- Carries both eyes of a toy rabbit and tips them together, about 52° in all, once per wave of its paws.
- Datum: the tipping axis, level across the head, at the head's middle.
- Bearings: seats 3.8 mm wide, open to the back, 30.6 to 32.1 mm to either side.
- Eyes: centred 18 mm to either side, 24 mm balls with hollow backs. Each has a saddle for a 3.6 mm shaft and a 3.06 mm hole, 10.5 mm deep from the axis, pointing forward.
- Drive: a fork at the middle, coming from behind, 2.6 mm thick at the pin. Its slot is 2.7 mm high, and it moves 3.5 mm up and down from the axis's level.
- Pads behind the axis at both eyes, 1.95 mm from it, take a poke of 50 N.
- If an eye is held, the fork pushes with about 11 N at mid-stroke, and with more toward the ends: 22 N at 3 mm from the middle.
- Dry, inside the head; 100,000 a year.

A stroke of 3.5 mm either way has to become 26° either way, so the fork's pin sits at 3.5 / sin 26° = 8 mm from the axis. The part becomes a small crankshaft: a 3.6 mm shaft, 64 mm long, broken in the middle by two cheeks with a 2.5 mm pin between them. The cheeks stand 3.5 mm apart, which gives the fork about 0.45 mm on either side.

Each eye sits on a 3 mm peg that reaches 7.5 mm forward from the axis, and is glued there with cyanoacrylate, which grips both ABS and nylon. The saddle and the peg together fix the eye's direction, so both look the same way.

Pin, cheeks, shaft and pegs all lie in one plane. The mould can part through that plane and needs no slides, which makes this a cheap piece, even in glass-filled nylon, PA6-GF30.

With one eye held 3 mm from mid-stroke, 22 N at 7.4 mm twists the shaft by about 163 N mm. Over a section modulus of 9.2 mm³ that is 18 MPa. A poke moves the shaft back only 0.15 mm in its open seats before the pad behind it takes over.

The fork's push also bends the part. On the seats at its ends alone, the pin would be too weak: 22 × 61.2 / 4 = 337 N mm, over the pin's 1.53 mm³, is 220 MPa, and at mid-stroke it is still 110 MPa, where ABS yields at about 40. The eyes' sockets in the head, 0.35 mm away, catch some of this, but the pin can't rely on them. So the head's designer is asked for a second pair of open seats beside the cheeks, 4 to 5.5 mm from the middle, 3.8 mm wide and in line with the first. The shaft is bare there, from the cheeks at 3.55 mm to the eyes at 6 mm. At 22 N the pin then bears 29 MPa of bending and 27 MPa of twist, 54 MPa together. That is still too much for ABS, but about half of what PA6-GF30 bears when moist. The nylon doesn't replace the seats: without them, 220 MPa would break it too. So far the head has only the outer pair, so the part mustn't be made before the inner pair is in.

CAD program (build123d, mm):

```python
"""Eye rocker, moulded in PA6-GF30. A crankshaft along x, with a peg for each eye."""

import math
from build123d import *

RIB = 1.5  # width of a bearing seat, along the shaft
DRAFT = 0.6  # degrees; all rounds of this part are drawn without it
SLOPE = math.tan(math.radians(DRAFT))
EYE = (18, -11.3, 123)
EYE_CRANK = 8
EYE_PIN = 2.5
ROCKER_D = 3.6
ROCKER_SEAT = 30.6
EYE_PEG = 3


def cone(a, b, d, grow=1):
    """A round from a to b, d across at a, that widens (1) or narrows (-1) by the draft, or stays as it is (0)."""
    a, b = Vector(a), Vector(b)
    long, at = (b - a).length, Plane(a, z_dir=b - a)
    return Solid.make_cone(d / 2, d / 2 + grow * SLOPE * long, long, at) if grow else Solid.make_cylinder(d / 2, long, at)


def pin_y(x, z, y0, y1, d, grow=1):
    return cone((x, y0, z), (x, y1, z), d, grow)


end, cheek = ROCKER_SEAT + RIB, (1.75, 3.55)
with BuildPart() as rocker:
    add(cone((-cheek[1], EYE_CRANK, 0), (cheek[1], EYE_CRANK, 0), EYE_PIN, 0))
    for way in (-1, 1):
        with BuildSketch(Plane.YZ.offset(way * cheek[0])):
            SlotCenterPoint((EYE_CRANK / 2, 0), (0, 0), ROCKER_D + 0.6)
        extrude(amount=way * (cheek[1] - cheek[0]))
        add(cone((way * cheek[1], 0, 0), (way * end, 0, 0), ROCKER_D, 0))  # runs in the head's seat at its end, and needs a second one beside the cheek
        add(pin_y(way * EYE[0], 0, 0, -7.5, EYE_PEG, 0))
    chamfer(rocker.edges().group_by(Axis.Y)[0], 0.3)

result = rocker.part
```
